Fitters need something to steer a robot's spring balancer by while it hangs from the crane. Each balancer is a steel can, 250 mm in diameter with a 4 mm wall, and gets two of these stubs, 215 and 575 below its upper pivot.

A stub starts on the can's surface, 45° round from the side that faces the robot's arm, and points straight toward the arm. Its axis thus meets the surface at 45°. Once the balancer is in place, the arm's flank is 47 mm from the point where that axis meets the can.

Reckon with a pull of 300 N at the free end, in any direction. The can is S355, welded and then painted. For two balancers a robot, that makes 160 a year.

A length of 25 mm round bar is enough to grip or hook a strap over. It is S355 like the can, so the weld joins like to like.

On its axis it is 42 long, which keeps it 5 mm off the arm. A gap that small crushes fingers as the balancer closes on the arm. Hands may therefore hold a stub only while its end is more than 100 mm from the arm; from there on, fitters steer with straps. Each strap is laid round its stub before the lift, with both ends in the fitter's hands, and drawn out by one end afterwards, so nobody reaches into the gap. A pull of 300 N at the end gives 12.6 N m at the root, or 8 MPa.

The root is simply a 45° saw cut. On a can of 125 mm radius the flat face touches in the middle, and its ends, 17.7 mm away, stand off by 1.25 mm. The fillet weld fills that, so there is no need to mill the end to the can's curve. At the free end, a plain saw cut leaves a sharp edge, which can cut a hand or a strap. That end therefore has a 1 mm chamfer all round, made before the stub is welded on. Saw, chamfer and weld are the only steps before paint.

CAD program (FreeCAD, mm):

```python
"""Can peg."""

import FreeCAD as App
import Part
from FreeCAD import Vector

PEG_D = 25
PEG_LONG = 42  # ends 5 off the arm: hands let go at 100, and straps steer from there
PEG_ANGLE = 45
PEG_CHAMFER = 1  # spares hands and straps the sawn edge


def make_can_peg():
    peg = Part.makeCylinder(PEG_D / 2, PEG_D + PEG_LONG, Vector(0, 0, -PEG_D))
    waste = Part.makeBox(4 * PEG_D, 4 * PEG_D, 2 * PEG_D, Vector(-2 * PEG_D, -2 * PEG_D, -2 * PEG_D))
    waste.rotate(Vector(0, 0, 0), Vector(0, 1, 0), -PEG_ANGLE)
    peg = peg.cut(waste)
    end_edges = [e for e in peg.Edges if e.CenterOfMass.z > PEG_LONG - 0.01]
    return peg.makeChamfer(PEG_CHAMFER, end_edges)


result = make_can_peg()
Part.show(result)
```
